- Holds a 205 g camera upside down on a ceiling. The camera is pushed on, then twisted 24 degrees by hand.
- Datum: ceiling face and twist axis. Angles are seen from the camera, anticlockwise from its release groove.
- Ceiling: two 3.5 mm countersunk screws, 32 mm apart.
- Camera's recess: 43.2 mm across, roof 4.0 mm from the ceiling.
- Four ledges in it, 24 degrees wide, centred at 65, 150, 238 and 305 degrees, each with its entry gap 24 degrees clockwise of it. Their faces away from the ceiling are 2.3 mm from it; the pockets behind these faces reach 24.4 mm radius.
- A notch in the recess's wall near 0 degrees, reaching 22.8 mm radius, has an end face square to the 115 degree direction. A second notch, 24 degrees clockwise of it and reaching 23.5 mm radius, gives room as the camera is pushed on.
- A hand's 2 N m must not undo it. A pin pushed in at 0 degrees must.
- Dry garage, -10 to 40 °C; 50,000 a year.

The plate must take the camera by hand yet resist 2 N m, so it locks by shape. I mould it in ABS, which can also spring.

- A dished disc, 42.8 mm across and 3.85 high, with a 1.6 mm floor and rim. Two bosses take the countersunk heads.
- Four lugs, 20 degrees wide and 1.55 thick, overlap the ledges by 2.55 mm. Their uneven spacing allows one direction only.
- A pawl, 17.5 mm long and 1.6 thick, stands in a cut-out with 1.8 mm behind it. It bends 1.1 mm to pass the wall: 1.5 x 1.6 x 1.1 / 17.5² = 0.9 % strain.
- Locked, it is a strut. 2 N m at 18.9 mm is 106 N, or 19 MPa on its 1.6 x 3.55 section. The tip bears on only about 3.4 mm², 31 MPa, so this needs a test.
- The strut can also buckle. With its tip free to slide inward it does so at π² x 2200 x 1.21 / (4 x 17.5²) = 21 N, or 0.4 N m; with the tip held, at 176 N. Only friction on the notch's end face keeps the tip from sliding inward, so the test must cover this too.
- The pawl starts 0.3 mm off the ceiling, so it moves freely.

CAD program (OpenSCAD, mm):

```openscad
// Mounting plate. Is screwed to the ceiling by two countersunk 3.5 mm screws; the camera twists onto its lugs. Its pawl then springs
// into a notch and stands end on against the way back, until a pin presses it in.
// The ceiling face is at z = 0.4, and z points from it down into the camera; x points to 0 degrees.

$fn = 180;

WALL = 1.6;
DRAFT = 0.7;
RUN = 0.3;
COVER_Z = 1.5;
MOUNT_R = 21.4;
MOUNT_Z = 0.4;  // height of the ceiling face
MOUNT_PITCH = 32;
MOUNT_HOLE = 3.8;
LOCK_R = 24.4;
LOCK_Z = 4.4;
LOCK_ANGLES = [65, 150, 238, 305];
LUG_ANGLE = 20;
LEDGE_T = 1.2;
PAWL_X = 19.7;  // outer face, in the pawl's own frame
PAWL_Y = [-11, 6.5];  // tip and root
PAWL_TURN = 25;
PAWL_ROOM = 1.8;  // room behind it

top = LOCK_Z - 0.15;
holes = [[0, MOUNT_PITCH / 2], [0, -MOUNT_PITCH / 2]];
tip = PAWL_Y[0];
root = PAWL_Y[1];
eps = 0.01;

function lean(length, angle = DRAFT) = length * tan(angle);

// Points of an arc, from one angle to another.
function arc(center, radius, from, to, steps = 12) =
    [for (i = [0:steps]) let (a = from + (to - from) * i / steps) center + radius * [cos(a), sin(a)]];

// A round post along z with draft, d across at the tip.
module post(d, root, tip) {
    translate([0, 0, root - eps])
        cylinder(h = tip - root + eps, r1 = d / 2 + lean(tip - root + eps), r2 = d / 2);
}

// A screw hole with a 90 degree countersink, open at the top.
module countersunk_hole(d, sink_r, z) {
    translate([0, 0, -eps])
        cylinder(h = z + 2 * eps, d = d);
    translate([0, 0, z - sink_r])
        cylinder(h = sink_r + eps, r1 = 0, r2 = sink_r + eps);
}

// A piece of a ring, so many degrees wide about its middle.
module sector(radii, heights, middle, width) {
    rotate([0, 0, middle - width / 2])
        rotate_extrude(angle = width)
            translate([radii[0], heights[0]])
                square([radii[1] - radii[0], heights[1] - heights[0]]);
}

// The disc with its rim, rounded where the rim meets the floor.
module disc() {
    floor_z = MOUNT_Z + WALL;
    blend = 0.4;
    slope = atan(0.1 / (top - floor_z));
    center = [MOUNT_R - WALL - 0.1 + blend * tan(slope) - blend / cos(slope), floor_z + blend];
    rotate_extrude()
        polygon(concat(
            [[0, MOUNT_Z], [MOUNT_R - 0.4, MOUNT_Z], [MOUNT_R - 0.1, MOUNT_Z + 0.3], [MOUNT_R, COVER_Z + LEDGE_T],
             [MOUNT_R, top - 0.4], [MOUNT_R - 0.4, top], [MOUNT_R - WALL, top]],
            arc(center, blend, -slope, -90),
            [[0, floor_z]]
        ));
}

// Where the plate's disc is cut back for the pawl.
module pawl_clearing() {
    rotate([0, 0, PAWL_TURN])
        translate([PAWL_X - WALL - PAWL_ROOM, root - 1.2 * MOUNT_R, 0])
            cube([MOUNT_R / 2, 1.2 * MOUNT_R, LOCK_Z]);
}

module pawl() {
    rotate([0, 0, PAWL_TURN])
        translate([0, 0, MOUNT_Z + RUN])
            linear_extrude(top - MOUNT_Z - RUN)
                polygon([[PAWL_X - WALL, tip], [PAWL_X, tip], [PAWL_X, root + 1], [PAWL_X - WALL, root + 3]]);
}

module plate() {
    difference() {
        union() {
            disc();
            for (angle = LOCK_ANGLES)
                sector([MOUNT_R - 0.5, LOCK_R - 0.25], [COVER_Z + LEDGE_T, top], angle, LUG_ANGLE);
            for (spot = holes)
                translate(spot)
                    post(8.6, MOUNT_Z + WALL, top - 0.8);
        }
        for (spot = holes)
            translate(spot)
                countersunk_hole(MOUNT_HOLE, 3.6, top - 0.8);
        pawl_clearing();
    }
    pawl();
}

plate();
```
